In each column of a 25 Gb/s backplane connector, one conductor has to shield four signal pairs, carry their return current (2 A in all) and join the card's ground to the header's. It lies against the side of a resin body, which can carry studs anywhere.

Datums: mating face (back), card's face (up), signal plane (sideways).

- Header's ground fingers: in the signal plane, at 1.2, 4.8, 8.4, 12.0 and 15.6 up. They overlap a like finger by 0.40 +-0.08.
- Plated holes in the signal plane: 0.55 at 10.1, 13.7, 17.3, 20.9 and 24.5 back; 0.50 at 25.7; all +-0.05.
- Signal contacts: 0.2 thick; shoulders 0.6 wide, 1.2 apart between the 0.55 holes. Keep 0.2 from them.
- The body ends 5.9 back. Its underside is 0.4 up and pushes each tail in with up to 15 N.
- From 12 to 22 back, stay below 15.6 up.
- 2.5 million a year.

One sheet can do all three jobs, so I stamp it from 0.2 mm phosphor bronze, spring temper, in a progressive die. The flat lies 0.7 beside the signal plane. Five beams and the necks of five tails step across into that plane; the sixth tail hangs on its neighbour's ear.

The beams taper from 1.15 at the root to 0.7, then widen to 1.3 at the crown, which stands 0.2 aside. I estimate 0.29 to 0.43 N at each contact point, still to be tested.

The tails are needle eyes, 0.10 wider than their holes. Ears 1.3 wide bear on the body's underside, so the press-in force bypasses the bent necks. They clear the signal shoulders by 0.25.

Five embossed ribs reach toward the signal plane, beside the pairs. They are only 0.2 deep and have sloping sides, because spring-temper strip won't stretch far. Thirteen holes take studs from the body. The upper edge drops to a shelf 15.1 up.

The part in CadQuery (millimetres):

```python
"""Ground plate."""

import cadquery as cq
from math import cos, radians, sin, tan

PAIRS, PAIR_PITCH, TAIL_PITCH = 4, 3.6, 1.2
TOP_BEAM, REAR_TAIL = 19.6, -24.5  # z of the top ground beam, x of its tail
BELOW_GROUND = (1.3, 2.3)  # the outer and the inner beam of a pair
CARD = 4.0  # z of the card's face
PLAY = 0.1
T, BEND_R, EDGE_R = 0.2, 0.4, 0.08
SMALL_EYE = dict(neck=0.33, eye=0.6, length=1.5)  # an eye for a hole of 0.36 has legs too fine for the die
LARGE_EYE = dict(neck=0.36, eye=0.65, length=1.75)
SHOULDER_Z = CARD + 0.2
EYE_R = 0.03
POINT_L = 0.25
POINT_W = 0.16
POINT_T = 0.1
RUN_ANGLE = 40
RUN_TURN = -9.9
ROOT = -5.9
GROUND_BEAM = dict(root=1.15, waist=0.7, width=1.3, crown=-1.05, taper=0.45, end=0.7)  # ground makes first
CROWN, RAMP_ANGLE, TIP_ANGLE, TIP_L = 0.25, 15, 40, 1.25
OFFSET, NECK_Z, NECK_W, STEP_LEAD, EAR_W = 0.7, 5.9, 0.5, 0.35, 1.3
RELIEF_W = 1.0  # the bends need a notch round each neck
PLATE_REAR, PLATE_FOOT, PLATE_KNEE, PLATE_SHELF = -26.3, 4.35, 10.0, (-12.4, 19.1)
RIB_W, RIB_H = 0.5, 0.2  # spring-temper strip takes only a wide, shallow emboss
RIB_FOOT, RIB_LOW, RIB_GAP = 6.4, 7.0, 0.9  # the ribs break at their knees and end above the necks
POST_W = 0.4
POST_H = 0.8
POST_Z = 5.55
PEG_D = 0.8
FRONT_PEG_X, REAR_PEGS = -8.3, [(-15.5, 17.2), (-20.5, 13.0)]
WAFER_T = 2.0
STANDOFF = 0.4
GROUNDS = [(REAR_TAIL + k * PAIR_PITCH, TOP_BEAM - k * PAIR_PITCH) for k in range(PAIRS + 1)]  # x of the tail, z of the beam
SIGNALS = [(x + (j + 1) * TAIL_PITCH, z - drop) for x, z in GROUNDS for j, drop in enumerate(BELOW_GROUND)][:-1]
GUARD_TAIL = REAR_TAIL - TAIL_PITCH  # a small tail ends the row
GROUND_TAILS = [(GUARD_TAIL, SMALL_EYE)] + [(x, LARGE_EYE) for x, _ in GROUNDS]
SEAT = CARD + STANDOFF  # z of the wafer's underside between its feet
NECK = [  # y, z
    cq.Vector(-OFFSET, NECK_Z),
    cq.Vector(-OFFSET, NECK_Z - STEP_LEAD),
    cq.Vector(0, NECK_Z - STEP_LEAD - OFFSET),
    cq.Vector(0, SEAT),
]
PEGS = [(FRONT_PEG_X, z) for _, z in GROUNDS] + REAR_PEGS
POSTS = [(x, POST_Z) for x, _ in SIGNALS[:-3]]
CLIMB = tan(radians(RUN_ANGLE))
RISE = sin(radians(RUN_ANGLE))
PLATE_FACE = T / 2 - OFFSET  # y of the plate's inner face


def side(y=0):
    """The x-z plane at y; it extrudes toward -y."""
    return cq.Workplane("XZ", origin=(0, y, 0))


def knee(x, z):
    """Height at which the run from the tail at x to the beam at z starts to climb."""
    return z - (RUN_TURN - x) * CLIMB


def on_climb(z, distance):
    """The point that lies this far down the climb to the height z."""
    return RUN_TURN - distance * cos(radians(RUN_ANGLE)), z - distance * RISE


def slanted_rib(x, z):
    """Middle, length and angle of the rib that climbs from the ground tail at x to the beam at z."""
    length = (z - max(knee(x, z) + RIB_GAP * RISE, RIB_LOW)) / RISE - RIB_GAP
    return on_climb(z, RIB_GAP + length / 2), length, RUN_ANGLE


RIBS = [slanted_rib(x, z) for x, z in GROUNDS[:-1]]
RIBS += [((x, (RIB_FOOT + top) / 2), top - RIB_FOOT, 90) for x, z in GROUNDS if (top := knee(x, z) - RIB_H) > RIB_FOOT + RIB_W]


def strip(workplane, corners):
    """Outline of a bent strip, seen on its edge, from the corners of its middle line."""
    radius = BEND_R + T / 2
    legs = [(b - a).normalized() for a, b in zip(corners, corners[1:])]
    line = [(corners[0], legs[0])]  # points and directions; each bend has three
    for corner, a, b in zip(corners[1:], legs, legs[1:]):
        half = a.getAngle(b) / 2
        reach = radius * tan(half)
        middle = corner + (b - a).normalized() * (radius / cos(half) - radius)
        line += [(corner - a * reach, a), (middle, (a + b).normalized()), (corner + b * reach, b)]
    line.append((corners[-1], legs[-1]))

    left, right = [[p + cq.Vector(-d.y, d.x) * h for p, d in line] for h in (T / 2, -T / 2)]
    outline = workplane.moveTo(left[0].x, left[0].y)
    for face in (left, right[::-1]):
        if face is not left:
            outline = outline.lineTo(face[0].x, face[0].y)
        for i in range(1, len(face) - 1, 3):
            outline = outline.lineTo(face[i].x, face[i].y).threePointArc(face[i + 1], face[i + 2])
        outline = outline.lineTo(face[-1].x, face[-1].y)
    return outline.close()


def beam_corners(beam):
    """Middle line of a beam seen from above: the step, the shank with 2 mm of wipe, the ramp to the crown, the lead-in."""
    crown = cq.Vector(beam["crown"], -CROWN)
    lead_in = TIP_L - beam["taper"]
    return [
        cq.Vector(ROOT, -OFFSET),
        cq.Vector(ROOT + STEP_LEAD, -OFFSET),
        cq.Vector(ROOT + STEP_LEAD + OFFSET, 0),
        cq.Vector(crown.x - CROWN / tan(radians(RAMP_ANGLE)), 0),
        crown,
        crown + cq.Vector(lead_in * cos(radians(TIP_ANGLE)), lead_in * sin(radians(TIP_ANGLE))),
    ]


def tip_sketch(beam):
    width, taper, end = beam["width"], beam["taper"], beam["end"]
    return (
        cq.Sketch()
        .polygon([(0, -width / 2), (taper, -end / 2), (taper, end / 2), (0, width / 2), (0, -width / 2)])
        .vertices(">X")
        .fillet(end / 2)
    )


def make_beam(beam):
    corners = beam_corners(beam)
    lead_in = corners[-1] - corners[-2]
    edge = [(corners[-3].x, beam["waist"] / 2), (beam["crown"], beam["width"] / 2), (0, beam["width"] / 2)]
    blank = (
        side()
        .polyline([(ROOT, -beam["root"] / 2), *[(x, -z) for x, z in edge], *edge[::-1], (ROOT, beam["root"] / 2)])
        .close()
        .extrude(WAFER_T, both=True)
    )
    tip = (
        cq.Workplane(cq.Plane(corners[-1], lead_in, lead_in.cross(cq.Vector(0, 0, 1))))
        .placeSketch(tip_sketch(beam))
        .extrude(T / 2, both=True)
    )
    return strip(cq.Workplane("XY"), corners).extrude(PAIR_PITCH / 2, both=True).intersect(blank).union(tip)


def rounded(outline, radius, heights):
    """An outline in the x-z plane with its corners at these heights rounded."""
    wire = outline.val()
    corners = [v for v in wire.Vertices() if any(abs(v.Z - z) < 1e-5 for z in heights)]
    return side().newObject([wire.fillet2D(radius, corners)]).toPending()


def make_eye(size):
    """The slot of a needle eye. It runs out to points, so that the legs can close until they lie straight."""
    low = CARD - size["length"] + POINT_L
    middle, bulge = (CARD + low) / 2, (size["eye"] - size["neck"]) / 2
    slot = (
        side()
        .moveTo(0, CARD)
        .threePointArc((bulge, middle), (0, low))
        .threePointArc((-bulge, middle), (0, CARD))
        .close()
    )
    return rounded(slot, EYE_R, (low, CARD)).extrude(T, both=True)


def make_coining(size):
    """What coining takes off both faces of a tail's point, so that it leads in from all four sides."""
    point = CARD - size["length"]
    return (
        cq.Workplane("YZ")
        .polyline([(POINT_T / 2, point), (T / 2, point), (T / 2, point + POINT_L)])
        .close()
        .extrude(size["eye"] / 2, both=True)
        .mirror("XZ", union=True)
    )


def make_tail(size, shoulder):
    """Eye of the needle, from the wafer's underside down."""
    neck, eye, point = size["neck"] / 2, size["eye"] / 2, CARD - size["length"]
    low = point + POINT_L
    middle = (CARD + low) / 2
    outline = (
        side()
        .moveTo(-shoulder / 2, SEAT)
        .lineTo(shoulder / 2, SEAT)
        .lineTo(shoulder / 2, SHOULDER_Z)
        .lineTo(neck, CARD)
        .threePointArc((eye, middle), (neck, low))
        .lineTo(POINT_W / 2, point)
        .lineTo(-POINT_W / 2, point)
        .lineTo(-neck, low)
        .threePointArc((-eye, middle), (-neck, CARD))
        .lineTo(-shoulder / 2, SHOULDER_Z)
        .close()
    )
    tail = rounded(outline, EDGE_R, (point, CARD)).extrude(T / 2, both=True)
    return tail.cut(make_eye(size)).cut(make_coining(size))


def plate_back():
    """Upper and rear edge of the ground plate; the shelf leaves room for the wafer's latch."""
    top, (shelf_x, shelf) = TOP_BEAM + GROUND_BEAM["width"] / 2, PLATE_SHELF
    return [
        (ROOT, top),
        (shelf_x + (top - shelf) / CLIMB, top),
        PLATE_SHELF,
        (PLATE_REAR + (shelf - PLATE_KNEE) / CLIMB, shelf),
        (PLATE_REAR, PLATE_KNEE),
    ]


def make_flat():
    """The flat of the ground plate, notched for the necks of its tails."""
    last, low = GROUNDS[-1][0], GROUNDS[-1][1] - GROUND_BEAM["width"] / 2
    middle = side(-OFFSET)
    notches = middle.pushPoints([(x, NECK_Z / 2) for x, _ in GROUNDS]).rect(RELIEF_W, NECK_Z).extrude(T, both=True)
    posts = side(-OFFSET).pushPoints(POSTS).rect(POST_W, POST_H).extrude(T, both=True).edges("|Y").fillet(T / 2)
    pegs = side(-OFFSET).pushPoints(PEGS).circle(PEG_D / 2).extrude(T, both=True)
    return (
        side(-OFFSET)
        .polyline([(ROOT, low), *plate_back(), (PLATE_REAR, PLATE_FOOT), (last, PLATE_FOOT), (last, low)])
        .close()
        .extrude(T / 2, both=True)
        .cut(notches)
        .edges("|Y")
        .filter(lambda e: e.Center().x < ROOT - T and abs(e.Center().z - NECK_Z) > T)
        .fillet(T)
        .cut(posts)
        .cut(pegs)
    )


def make_ribs(y):
    """The embossed ribs between the pairs, as solids that stand on the plane y."""
    return [
        side(y + RIB_H)
        .transformed(offset=(x, z, 0), rotate=(0, 0, angle))
        .placeSketch(cq.Sketch().rect(length, RIB_W).vertices().fillet(T / 2))
        .extrude(RIB_H, taper=-45)
        for (x, z), length, angle in RIBS
    ]


plate = make_flat()
for rib in make_ribs(PLATE_FACE):
    plate = plate.union(rib)
for hollow in make_ribs(PLATE_FACE - T):
    plate = plate.cut(hollow)

ground_beam = make_beam(GROUND_BEAM)
for x, z in GROUNDS:
    neck = strip(cq.Workplane("YZ", origin=(x, 0, 0)), NECK).extrude(NECK_W / 2, both=True)
    plate = plate.union(ground_beam.translate((0, 0, z))).union(neck)

# The ears bear on the wafer's underside and take the press-in force off the necks; the guard hangs on its neighbour's ear.
for x, size in GROUND_TAILS:
    plate = plate.union(make_tail(size, EAR_W).translate((x, 0, 0)))
guard_link = (
    side()
    .center((GUARD_TAIL + REAR_TAIL) / 2, (CARD + PLAY + SEAT) / 2)
    .rect(REAR_TAIL - GUARD_TAIL, SEAT - CARD - PLAY)
    .extrude(T / 2, both=True)
)
plate = plate.union(guard_link)

result = plate
```
